Heights are from the bench.

- Job: the open vessel of a disposable cell culture dish. Holds 3 ml, unspilt at 12 degrees of tilt, over 8 cm² or more of flat floor.
- Viewed from below: at most 1 mm of clear material across the middle 30 mm, kept off the bench. Users must tell its quarters apart.
- Stage holder: wall 35 to 38 mm outside, nothing beyond 44 mm.
- Loose lid: rests on the rim at 10 mm, on six points from radius 17.2 to 18.8 mm. Bore 37.6 mm, 37.5 mm at one pad; lower edge 39.4 mm across, at 5.3 mm.
- Stacking: stands on another lid, inside a ring of 36.9 mm bore, 0.8 mm high; air must get underneath.
- Loads: 0.65 N down on the rim; a 5 N pinch by wet gloves that mustn't take the lid alone.
- Irradiated; wiped with 70% ethanol.
- 5,000,000 a year.

Clear medical polystyrene stands irradiation and an ethanol wipe, and injection moulding suits the volume.

The rim is 36.6 mm across, which leaves the lid 0.5 mm a side. Inside, a flat of 33.9 mm gives 9.0 cm². The floor is 0.8 mm thick and stands 1 mm up on a foot of 36.2 mm, which drops into the stacking ring with 0.35 mm a side. Four notches as high as the foot clear that ring by 0.2 mm and let air in. One to four ticks beside them number the quarters.

For the pinch, a toothed flange stands out to 40 mm, just wider than the lid's edge. Its top, at 4.7 mm, stays 0.6 mm below that edge.

The mould parts at the flange's top face, and the outer faces draft away from it by 1 to 2 degrees. The gate enters a boss under the floor's corner, outside the viewed area, in a seat 0.3 mm above the bench.

The part in CadQuery (millimetres):

```python
"""Dish."""

import math
import cadquery as cq

EDGE_R = 0.2
DRAFT = 1
SLANT = 15  # flanks of the ticks
SEAT_W, SEAT_DEPTH, SEAT_SLOPE = 2.4, 0.3, 45  # the gate lies in a sunk seat, which keeps its scar off gloves and bench
DISH_H = 10
RIM_D, RIM_WALL, RIM_R = 36.6, 0.7, 0.3  # the rim's round edge leads the lid on
WALL_DRAFT = 2  # bore, lower wall and foot
FLOOR_T, FLOOR_R = 0.8, 0.4
FOOT_D, FOOT_H, FOOT_WALL = 36.2, 1, 0.6
NOTCHES, NOTCH_W, NOTCH_SLANT = 4, 5.5, 18  # let air under the floor
TICK_D, TICK_L, TICK_W, TICK_H, TICK_PITCH = 34, 1.5, 0.3, 0.1, 0.7
GRIP_D, GRIP_TOP, GRIP_T = 40, 4.7, 0.7  # the closed lid ends 0.6 above it
TEETH, TOOTH_R, TOOTH_DEPTH = 156, 0.45, 0.2
MARK_W, MARK_H, MARK_DEPTH = 1.2, 1.4, 0.1  # half-oval gate mark on the foot
BOSS_D = 1.2  # behind the mark; takes the gate from below instead of from the side
DISH_GATE = (0, -17.3, SEAT_DEPTH)


def run(height, angle):
    """How far a face at this angle to the axis moves out over this height."""
    return height * math.tan(math.radians(angle))


floor_top, grip_under = FOOT_H + FLOOR_T, GRIP_TOP - GRIP_T
root_r, grip_draft = GRIP_D / 2 - TOOTH_DEPTH, run(GRIP_T, DRAFT)
rim_out, rim_in = (RIM_D / 2, DISH_H), (RIM_D / 2 - RIM_WALL, DISH_H)
floor_corner = (rim_in[0] - run(DISH_H - floor_top, WALL_DRAFT), floor_top)
over_grip = (RIM_D / 2 + run(DISH_H - GRIP_TOP, DRAFT), GRIP_TOP)
under_grip = (FOOT_D / 2 + run(grip_under, WALL_DRAFT), grip_under)
foot_out, foot_in = (FOOT_D / 2, 0), (FOOT_D / 2 - FOOT_WALL, 0)
foot_root = (foot_in[0] - run(FOOT_H, WALL_DRAFT), FOOT_H)
notch_angles = [(k + 0.5) * 360 / NOTCHES for k in range(NOTCHES)]

# Floor, foot, wall and grip flange
section = cq.Sketch().polygon([
    (0, FOOT_H), foot_root, foot_in, foot_out, under_grip, (root_r - grip_draft, grip_under),
    (root_r, GRIP_TOP), over_grip, rim_out, rim_in, floor_corner, (0, floor_top), (0, FOOT_H),
])
for corner, radius in (
    (floor_corner, FLOOR_R),
    (rim_out, RIM_R),
    (rim_in, EDGE_R),
    (over_grip, EDGE_R),
    (under_grip, EDGE_R),
    (foot_root, EDGE_R),
):
    section = section.reset().vertices(cq.selectors.NearestToPointSelector(corner)).fillet(radius)
dish = cq.Workplane("XZ").placeSketch(section).revolve(360, (0, 0, 0), (0, 1, 0))

# Teeth of the grip ring
tooth = cq.Solid.makeCone(TOOTH_R - grip_draft, TOOTH_R, GRIP_T)
teeth = (
    cq.Workplane("XY", origin=(0, 0, grip_under))
    .polarArray(GRIP_D / 2 - TOOTH_R, 0, 360, TEETH)
    .eachpoint(lambda loc: tooth.moved(loc), True)
)
dish = dish.union(teeth)

# Notches in the foot
notch_top = NOTCH_W / 2 - run(FOOT_H, NOTCH_SLANT)
notch = (
    cq.Workplane("XZ")
    .polyline([(-NOTCH_W / 2, 0), (NOTCH_W / 2, 0), (notch_top, FOOT_H), (-notch_top, FOOT_H)])
    .close()
    .extrude(GRIP_D / 2)
    .edges("|Y")
    .edges(">Z")
    .fillet(EDGE_R)
)
for angle in notch_angles:
    dish = dish.cut(notch.rotate((0, 0, 0), (0, 0, 1), angle))

# Clock ticks under the floor's edge, by which a place is found again
for count, angle in enumerate(reversed(notch_angles), 1):
    ticks = (
        cq.Workplane("XY", origin=(0, 0, FOOT_H))
        .center(TICK_D / 2, 0)
        .rarray(1, TICK_PITCH, 1, count)
        .rect(TICK_L, TICK_W)
        .extrude(-TICK_H, taper=SLANT)
    )
    dish = dish.union(ticks.rotate((0, 0, 0), (0, 0, 1), angle))

# Gate, midway between two notches: its boss under the floor's corner, its seat and its mark
boss = cq.Solid.makeCone(BOSS_D / 2, BOSS_D / 2 + run(FOOT_H, WALL_DRAFT), FOOT_H, cq.Vector(*DISH_GATE))
seat_top = SEAT_W / 2 - run(SEAT_DEPTH, 90 - SEAT_SLOPE)
seat = (
    cq.Workplane("XZ")
    .polyline([(-SEAT_W / 2, 0), (SEAT_W / 2, 0), (seat_top, SEAT_DEPTH), (-seat_top, SEAT_DEPTH)])
    .close()
    .extrude(GRIP_D / 2)
)
mark = (
    cq.Workplane(cq.Plane(cq.Location((0, MARK_DEPTH - FOOT_D / 2, 0), (90 + WALL_DRAFT, 0, 0))))
    .ellipse(MARK_W / 2, MARK_H)
    .extrude(FOOT_WALL)
)
dish = dish.union(cq.Workplane(obj=boss)).cut(seat).cut(mark)

result = dish
```
